Together with a left half that meets it at y = 0, this shell forms the head of a toy robot and turns 35° each way on its neck (x runs backward from the neck's axis, heights start 1 mm above the floor). The neck is 9 mm thick with a 9 × 1 mm O-ring, has an 11.4 mm flange from 49.75 to 51.25 and a 4 mm wide lug reaching 8.2 mm back, and the left half sends 3.7 mm screw bosses 5 mm across the seam at (-21.3, 61.7) and (5.5, 55.3). Inside sits a 0.8 mm board at 59.3, 12.8 mm wide at its ends, with an infrared receiver looking up at x = -9.3 and a switch lever out of the back at 62; an eye lens seats 11.2 mm out and a jaw disc is cemented at the second screw, the 42 g toy falls 0.75 m, and 200,000 are made a year.

The neck's flange has to be trapped, so the head closes round it from both sides, and every opening that lies on the seam (neck, receiver hole, switch slot) is shared by the halves. The part then draws sideways without slides. ABS with 1.3 mm walls takes the falls and the cement for lens and jaw.

Two 5.6 mm tubes receive the other half's bosses, 1 mm deep, which line up the seam. The screws go in from this side, down 3.6 mm wells, and leave 1.4 mm of floor under their heads.

Round the neck, a recess holds the O-ring that gives friction, and a rib meets the lug at 35°. Two notched ribs carry the board's ends with 0.12 mm of play, so it needs no screws. A raised ring, 9.6 mm across, centres the jaw disc, and the brow over the eye is cored out against sink marks.

The part in build123d (millimetres):

```python
"""Head right."""

import functools
import math
from build123d import *

WALL = 1.3  # head, torso, feet and remote
DRAFT = 1
SCREW_CLEAR = 1.9
SCREW_WELL = 3.6
BOSS_D, TUBE_D, SPIGOT = 3.7, 5.6, 1  # a screw boss enters the tube that faces it by SPIGOT
PLAY = 0.2
RING_CORD, RING_SQUEEZE, RING_GROOVE = 1, 0.2, 1.4  # a greased O-ring on each peg that is posed by hand gives its friction
RING_ROOM = RING_CORD * (1 - RING_SQUEEZE)
HEAD_PROFILE = [(-10.5, 47.5, 1.5), (-26.6, 55.4, 1.5), (-27.4, 60), (-26.4, 66.6, 1.5), (-22.3, 70.6), (-16.3, 74.2, 1.5), (-5, 73.4), (6.3, 71.2, 1.5),
                (12.6, 68), (16.6, 63), (17.4, 57), (13.8, 51.4), (10.6, 47.5, 1.5)]
HEAD_BANDS = [[(0, -27.3, 17.2, 47.5, 74.1, 0), (5, -27, 16.7, 47.6, 73.9, 0), (9.4, -26.3, 15.7, 47.7, 73.6, 0.1)],
              [(9.4, -26.3, 15.7, 47.7, 73.6, 0.1), (10.4, -25.7, 15.2, 47.8, 73.2, 0.4), (11.1, -24.6, 14.4, 48, 72.4, 0.7)],
              [(11.1, -24.6, 14.4, 48, 72.4, 0.7), (13.4, -17, 10.2, 49.2, 69.3, 0.9), (15.3, -8, 4.5, 52.5, 64, 1)]]
BROW = [((-17.4, 64.4), (-19.2, 66.4), 12.6), ((-15.4, 64.7), (-16.4, 68.8), 14.4), ((-11.5, 65.6), (-12.2, 71.5), 16), ((-7, 66.4), (-7, 71.7), 16.9),
        ((-2.5, 66.4), (-1.6, 71.2), 17.2), ((0.2, 65.9), (3.2, 69.9), 17.1), ((1.1, 64.4), (5.8, 66.4), 16.7), ((0.7, 61.8), (6.1, 62.4), 16.1), ((-0.2, 58.6), (5.8, 58), 15.6)]
BROW_CORE = [(-10.5, 68.3, 0.5), (-10.2, 69.9, 0.5), (-5.5, 70.3, 8), (0.4, 69.6, 0.5), (0.4, 68.3, 0.5), (-5.5, 68.7, 8)]
HEAD_BUMPS = [(-21, 70.2, 37, 5.2, 2.5), (-2.2, 72.2, -8, 4.6, 2.8), (12, 66.8, -46, 5, 2.5)]  # x, z, slope, half length, radius
EYE = [(-14.7, 65.4, 0.6), (-12.1, 58.5, 7), (-6.4, 56.4, 6), (0.7, 59.8, 7), (2.2, 66.9, 1.6), (-6, 67.6, 24)]
EYE_SEAT = 11.2
EYE_RIM, EYE_RIM_DEPTH = 0.6, 0.3
EAR = (5.5, 55.3)
EAR_D = 12.4
EAR_SEAT_D, EAR_SEAT_OUT = 9.6, 16.6  # the ring under each jaw disc
SNOUT = (-21.3, 61.7)
HEAD_SCREW_OUT, SCREW_FLOOR = 6.4, 1.4
RECEIVER_X, RECEIVER_HOLE = -9.3, 4
SWITCH_SLOT = (5, 2.5)  # width, height
NECK_Z = 47.2
NECK_D = 9
NECK_FLANGE_D = 11.4
NECK_FLANGE_Z = 49.75
NECK_FLANGE_T = 1.5
NECK_LUG_W = 4
NECK_STOP = (3.5, 5.5)
NECK_RANGE = 35
ARM_PEG_D = 4
BOARD_Z, BOARD_T, BOARD_PLAY = 59.3, 0.8, 0.12
BOARD_RIBS, BOARD_RIB_T = (-16.6, 11.5), 1.2
BOARD_END_HALF = 6.4
SWITCH_W = 3.7


def side(out=0, at=(0, 0)):
    """The plane that far out on the left, with x and z as its axes and its origin at at."""
    return Plane(origin=(at[0], -out, at[1]), x_dir=(1, 0, 0), z_dir=(0, -1, 0))


def level(z=0, at=(0, 0)):
    return Plane(origin=(*at, z))


def outline(corners, inset=0):
    """A face through the corners, each with its radius, drawn in by inset."""
    if sum(a[0] * b[1] - a[1] * b[0] for a, b in zip(corners, corners[1:] + corners[:1])) < 0:
        corners = corners[::-1]
    spots, runs = [Vector(c[0], c[1]) for c in corners], []
    for k, corner in enumerate(corners):
        come, go = (spots[k] - spots[k - 1]).normalized(), (spots[(k + 1) % len(spots)] - spots[k]).normalized()
        turn = math.atan2(come.cross(go).Z, come.dot(go))
        inward = (come + go).normalized().rotate(Axis.Z, 90)
        spot = spots[k] + inward * (inset / math.cos(turn / 2))
        radius = max(corner[2] - math.copysign(1, turn) * inset, 0.4) if len(corner) > 2 else 0
        reach, sag = radius * abs(math.tan(turn / 2)), math.copysign(radius, turn) * (1 / math.cos(turn / 2) - 1)
        runs.append([spot - come * reach, spot + inward * sag, spot + go * reach] if radius else [spot])
    edges = []
    for run, after in zip(runs, runs[1:] + runs[:1]):
        edges += [Edge.make_three_point_arc(*run)] if len(run) == 3 else []
        edges.append(Edge.make_line(run[-1], after[0]))
    return Face(Wire(edges))


def oblong(u0, u1, v0, v1, *radius):
    return [(u0, v0, *radius), (u1, v0, *radius), (u1, v1, *radius), (u0, v1, *radius)]


def pad(plane, corners, depth, draft=DRAFT, inset=0, edge=0):
    """An extrusion that narrows by its draft away from the plane, either way; edge rounds its far end."""
    with BuildPart() as prism:
        extrude(outline(corners, inset), amount=abs(depth), taper=draft)
        if edge:
            fillet(prism.faces().sort_by(Axis.Z)[-1].edges(), edge)
    return plane * (prism.part if depth > 0 else prism.part.mirror(Plane.XY)).solid()


def turned(plane, corners):
    """A round body about the plane's normal, from an outline of radii and heights."""
    return plane * Solid.revolve(Plane.XZ * outline(corners), 360, Axis.Z)


def peg(plane, d, length, draft=DRAFT, lead=0):
    """A boss, pin or hole of diameter d on the plane; it narrows by its draft, and lead chamfers its end."""
    tip, way = d / 2 - abs(length) * math.tan(math.radians(draft)), math.copysign(1, length)
    end = [(tip, length - way * lead), (tip - lead, length)] if lead else [(tip, length)]
    return turned(plane, [(0, 0), (d / 2, 0), *end, (0, length)])


def bore(plane, d, length, draft=DRAFT):
    """Like peg, but d is its small end, on the plane."""
    return peg(plane, d, length, -draft)


def ring_seat(plane, d, length, wide=RING_ROOM, deep=RING_GROOVE):
    """The hole for a peg of diameter d, with the recess for its O-ring at the mouth."""
    seat, hole = d / 2 + wide, (d + PLAY) / 2
    return turned(plane, [(0, -1), (seat, -1), (seat, deep), (hole, deep), (hole, length), (0, length)])


def block(x0, x1, y0, y1, z0, z1):
    return Solid.make_box(abs(x1 - x0), abs(y1 - y0), abs(z1 - z0), Plane(origin=(min(x0, x1), min(y0, y1), min(z0, z1))))


def arch(plane, half, high, full):
    """Half a section, closed by its chord: 2 x half wide, leaning in by the draft. full: 2 is an ellipse, 4 nearly square."""
    lean, spots = 0.025 * high, []
    for k in range(13):
        c, s = math.cos(k * math.pi / 12), abs(math.sin(k * math.pi / 12))
        r = (abs(c) ** full + s ** full) ** (-1 / full)
        spots.append(Vector((half - min(lean, half / 4) * r * s) * r * c, high * r * s))
    ways = [Vector(-min(lean, half / 4), way * high) * (math.pi / 12) for way in (1, -1)]
    curve = Edge.make_spline(spots, ways, parameters=list(range(13)), scale=False)
    return plane * Wire([curve, Edge.make_line(spots[-1], spots[0])])


def bump(x, z, slope, half, radius):
    """Half an oval on the middle plane."""
    with BuildPart() as oval:
        with BuildSketch():
            Ellipse(half, radius)
            split(bisect_by=Plane.XZ, keep=Keep.BOTTOM)
        revolve(axis=Axis.X, revolution_arc=180)
    return (Pos(x, 0, z) * Rot(90, 0, slope) * oval.part).solid()


def other_hand(part):
    with BuildPart() as mirrored:
        add(part, clean=False)
        mirror(about=Plane.XZ, mode=Mode.REPLACE)
    return mirrored.part


@functools.cache
def head_skin(wall=0.0):
    """The left half of the skull, less wall."""
    poles = []
    for k, corner in enumerate(HEAD_PROFILE):
        spot = Vector(*corner[:2])
        before, after = (Vector(*HEAD_PROFILE[(k + step) % len(HEAD_PROFILE)][:2]) - spot for step in (-1, 1))
        poles += [spot + before.normalized() * corner[2], spot, spot + after.normalized() * corner[2]] if len(corner) > 2 else [spot]
    x0, x1, z0, z1 = (end(c[axis] for c in HEAD_PROFILE) for axis in (0, 1) for end in (min, max))

    def ring(out, front, back, bottom, top, sideways):
        inset = wall * math.sqrt(1 - sideways ** 2)
        length, height = back - front - 2 * inset, top - bottom - 2 * inset
        spots = [(front + inset + (p.X - x0) / (x1 - x0) * length, wall * sideways - out, bottom + inset + (p.Y - z0) / (z1 - z0) * height) for p in poles]
        return Wire([Edge.make_bspline(spots, list(range(len(spots) + 1)), 3, periodic=True)])

    faces = [face for band in HEAD_BANDS for face in Shell.make_loft([ring(*row) for row in band]).faces()]
    return Solid(Shell([*faces, Face(ring(*HEAD_BANDS[0][0])), Face(ring(*HEAD_BANDS[-1][-1]))])).fix()


def brow():
    """The ridge over the eye, which curls down to the jaw disc."""
    root, sections = 8.6, []
    for inner, outer, out in BROW:
        way = Vector(outer[0] - inner[0], 0, outer[1] - inner[1])
        plane = Plane(origin=Vector(inner[0], -root, inner[1]) + way / 2, x_dir=way, z_dir=way.cross(Vector(0, -1, 0)))
        sections.append(arch(plane, way.length / 2 + 0.3, out - root, 4.5))
    return Solid.make_loft(sections) - peg(side(0, EAR), EAR_D + 0.5, 20, 0)


def head_openings():
    """Eye, brow core, neck, receiver hole and switch slot."""
    (width, height), lever = SWITCH_SLOT, BOARD_Z + BOARD_T + SWITCH_W / 2
    return [pad(side(EYE_SEAT - 1), EYE, 8, inset=-0.05), pad(side(7), BROW_CORE, 7.4), ring_seat(level(NECK_Z), NECK_D, NECK_FLANGE_Z - NECK_Z),
            peg(level(71, (RECEIVER_X, 0)), RECEIVER_HOLE, 4, 0), block(13, 19, -width / 2, 1, lever - height / 2, lever + height / 2)]


@functools.cache
def head_outside():
    """The left half of the head as a solid: skull, eye rim, brow, crest and the ring under the jaw disc."""
    with BuildPart() as head:
        add(head_skin())
        add(pad(side(EYE_SEAT), EYE, 7, inset=-EYE_RIM) - head_skin(EYE_RIM_DEPTH), mode=Mode.SUBTRACT)
        add(brow())
        for spot in HEAD_BUMPS:
            add(bump(*spot))
        add(turned(side(0, EAR), [(EAR_SEAT_D / 2 - 1.2, 11), (EAR_SEAT_D / 2 + 0.06, 11), (EAR_SEAT_D / 2, EAR_SEAT_OUT), (EAR_SEAT_D / 2 - 1.1, EAR_SEAT_OUT)]))
    return head.part


@functools.cache
def head_shell():
    """What both halves of the head share."""
    lug_at_stop = Rot(0, 0, -NECK_RANGE) * block(0, 20, -NECK_LUG_W / 2, 20, NECK_Z, 60)
    inside = [pad(side(16), EYE, EYE_SEAT - 16, inset=-1.2),  # lens seat
              pad(side(16), oblong(-NECK_FLANGE_D / 2 - 1, NECK_FLANGE_D / 2 + 1, NECK_Z, NECK_FLANGE_Z - 0.05), -16, 0.55),  # thicker floor under the flange
              pad(side(16), oblong(*NECK_STOP, 48, NECK_FLANGE_Z + NECK_FLANGE_T + 0.2), -12) - lug_at_stop]
    for x in BOARD_RIBS:
        rib = pad(side(15), oblong(x - BOARD_RIB_T / 2 - 0.1, x + BOARD_RIB_T / 2 + 0.1, BOARD_Z - 1.5, BOARD_Z + BOARD_T + 1.5), BOARD_END_HALF - 16.4, 0.6)
        inside.append(rib - block(x - 2, x + 2, 0, -BOARD_END_HALF - BOARD_PLAY, BOARD_Z - BOARD_PLAY, BOARD_Z + BOARD_T + BOARD_PLAY))
    with BuildPart() as shell:
        add(head_outside(), clean=False)
        add(head_skin(WALL), mode=Mode.SUBTRACT)
        for feature in inside:
            add(feature & head_skin(WALL / 2))
        for opening in head_openings():
            add(opening, mode=Mode.SUBTRACT)
    return shell.part


def head_wells():
    return [bore(side(HEAD_SCREW_OUT, at), SCREW_WELL, 12, 0.6) for at in (SNOUT, EAR)]


def o_ring(d):
    with BuildPart() as ring:
        Torus((d + RING_CORD) / 2, RING_CORD / 2)
    return ring.part


def make_small_ring():
    return o_ring(ARM_PEG_D)


ring = make_small_ring()

end = HEAD_SCREW_OUT - SCREW_FLOOR - SPIGOT
with BuildPart() as head:
    add(head_shell())
    for at, well in zip((SNOUT, EAR), head_wells()):
        tube = bore(side(end, at), TUBE_D, 13, 0.6) & head_skin(WALL / 2)
        add(tube - peg(side(end, at), BOSS_D + 0.15, SPIGOT, 0) - peg(side(end, at), SCREW_CLEAR, 4, 0))
        add(well, mode=Mode.SUBTRACT)

result = other_hand(head.part)
```
